Dirt container that the owner lifts out of a pool robot. Datum: centre of the floor inlet, z = 0 on the shelf round it.
- Inlet spout: 150 × 30 mm outside, 9 mm high.
- Top hatch: opening 287 × 61 mm, with a ledge at z 152.5 in a 295 × 69 mm recess.
- Shelf and ledge each carry a sponge strip, 3 mm thick, that seals at 2.2 mm.
- Two ribs beside the shelf, at x ±120, stop the foot at z 2.2. Two posts under the closed lid, at x ±146, press the flange down.
- Two filter panels, 274 × 151 × 2.6 mm, slide in from above. Water leaves through them to both long sides.
- A rubber flap, 154 × 38 × 1.5 mm, covers the entry; screws at x 0 and ±55, y 13.
- A 4 mm wire bail lifts it.
- Holds 1.25 litres, 0.5 kg wet. No water may bypass the panels.

Two seals must close at once, so one dimension rules: foot to flange underside is 152.5 mm, the same as shelf to ledge. Both strips then stand at 2.2 mm.

The body is 280 × 50 mm at the foot and widens by 0.6° per side, which suits both mould and lifting. Each long side has a 256 × 133 mm window with six mullions, on which the panel leans against the flow. The ends are set in, which leaves a full-height slot for the panels at each corner.

Inside, the inlet rises 21 mm above the floor. Dirt settles round it, and the flap on top shuts when the flow stops.

Between the panels there is room for about 1.5 litres. PP takes up no water and is tough in thin 2.2 mm walls. The mullions' sloping feet guide the basket into the hatch.

CAD program (CadQuery, mm):

```python
"""Basket. Each long side has a window. A filter panel slides in behind it, overlaps its edge all round, and leans on its mullions.
The floor lies on one seal and the flange on another, so that no water passes the mesh by.
Z is 26.8 more here than in the brief: the shelf is at 26.8, the basket's foot at 29 and its rim at 184."""

from math import radians, tan
import cadquery as cq

WALL, THIN, DRAFT = 3, 2.5, 0.6
PILOT = {2.9: 2.3, 3.5: 2.8, 4.2: 3.3}  # core holes for thread-forming screws
INLET = (150, 30)
HATCH = (295, 69)
BASKET, BASKET_Z, BASKET_WALL, BASKET_WAIST = (280, 50), (29, 184), 2.2, (14.6, 34.6)
BAYS, BAY_PITCH, MULLION_W, MULLION_Y = 7, 36.6, 3.6, 30
BAIL_D = 4
BAIL_Z = 186.3
BAIL_LUG_X = 133.8
CHIMNEY_Z = 52
INLET_HOLES = ((-55, 13), (0, 13), (55, 13))


def lean(height, draft=DRAFT):
    return abs(height) * tan(radians(draft))


def both(x, y=0):
    return [(-x, y), (x, y)]


def peg(d, z0, z1, at, draft=DRAFT):
    """Round bosses or holes, d across at z0, that narrow towards z1."""
    cone = cq.Solid.makeCone(
        d / 2,
        d / 2 - lean(z1 - z0, draft),
        abs(z1 - z0),
        cq.Vector(0, 0, z0),
        cq.Vector(0, 0, 1 if z1 > z0 else -1),
    )
    return cq.Workplane("XY").pushPoints(at).eachpoint(lambda loc: cone.moved(loc), True)


def taper(outline, z0, z1, inset=0, draft=DRAFT):
    """A drafted extrusion of an outline, which has its size at z0 and narrows towards z1."""
    sections = [outline(inset + lean(z - z0, draft)).moved(cq.Location(cq.Vector(0, 0, z))) for z in (z0, z1)]
    return cq.Workplane("XY").placeSketch(*sections).loft(ruled=True)


def oblong(width, length, radius):
    def outline(inset):
        return (
            cq.Sketch()
            .rect(width - 2 * inset, length - 2 * inset)
            .vertices()
            .fillet(max(radius - inset, 0.3))
            .reset()
        )

    return outline


FLAP_HOLE_D = 5.2
FLAP_STUB = 1.25


def flap_bosses(body, face, at):
    """A stub reaches through the flap, so that screw and washer clamp on solid plastic and squeeze the rubber by a sixth."""
    top = face + FLAP_STUB
    return (
        body.union(peg(FLAP_HOLE_D - 0.2, face, top, at, 1))
        .union(peg(6, face, top - 7.6, at))
        .cut(peg(PILOT[2.9] + 0.1, top, top - 6.3, at))
    )


BASKET_FLOOR, WINDOW_X, WINDOW_Z = BASKET_Z[0] + BASKET_WALL, BASKET[0] / 2 - 12, (BASKET_Z[0] + 14, BASKET_Z[1] - 8)


def basket_outline(inset):
    """The ends are set in, which leaves a slot of the whole height at each corner."""
    return (
        oblong(*BASKET, 3)(inset)
        .push(both(BASKET[0] / 2))
        .face(oblong(*BASKET_WAIST, 2)(-inset), mode="s")
        .reset()
    )


low, top = BASKET_Z
foot = BASKET[1] / 2 - 1  # their sloping feet lead the basket into its hatch
feet = (
    cq.Workplane("YZ")
    .polyline([(-foot, low + 1), (foot, low + 1), (foot + 8, low + 17), (foot + 8, top - 1), (-foot - 8, top - 1), (-foot - 8, low + 17)])
    .close()
    .extrude(BASKET[0], both=True)
)
mullions = (
    cq.Workplane("XZ", origin=(0, -(BASKET[1] / 2 - WALL), (low + top) / 2))
    .rarray(BAY_PITCH, 1, BAYS - 1, 1)
    .rect(MULLION_W, top - low)
    .extrude(MULLION_Y - (BASKET[1] / 2 - WALL), taper=DRAFT)
    .mirror("XZ", union=True)
    .intersect(feet)
)

window = (
    cq.Workplane("XZ", origin=(0, 0, sum(WINDOW_Z) / 2))
    .rect(2 * WINDOW_X, WINDOW_Z[1] - WINDOW_Z[0])
    .extrude(BASKET[1], both=True)
    .edges("|Y")
    .fillet(3)
)
basket = (
    taper(basket_outline, low, top, draft=-DRAFT)
    .union(taper(oblong(*HATCH, 6), top, top - THIN, inset=0.6))
    .cut(window)
    .union(mullions)
    .cut(taper(basket_outline, BASKET_FLOOR, top, inset=BASKET_WALL, draft=-DRAFT))
    .union(taper(oblong(*INLET, 6), BASKET_FLOOR, CHIMNEY_Z, inset=-0.5 - BASKET_WALL))
    .cut(taper(oblong(*INLET, 6), low, CHIMNEY_Z - BASKET_WALL, inset=-0.2))
    .cut(taper(oblong(*INLET, 6), low, low + 1.2, inset=-1.2, draft=45))  # lead-in
    .cut(taper(oblong(INLET[0] - 8, INLET[1] - 7, 4), CHIMNEY_Z - BASKET_WALL, CHIMNEY_Z).translate((0, -2.5, 0)))
)
basket = flap_bosses(basket, CHIMNEY_Z, INLET_HOLES)

lug = taper(oblong(WALL, 11, 1), top, BAIL_Z + 5, draft=1)  # eyes for the bail
for x, y in both(BAIL_LUG_X):
    basket = basket.union(lug.translate((x, y, 0)))
basket = basket.cut(
    cq.Workplane("YZ", origin=(0, 0, BAIL_Z)).circle((BAIL_D + 0.3) / 2).extrude(BASKET[0] / 2, both=True)
)

result = basket
```
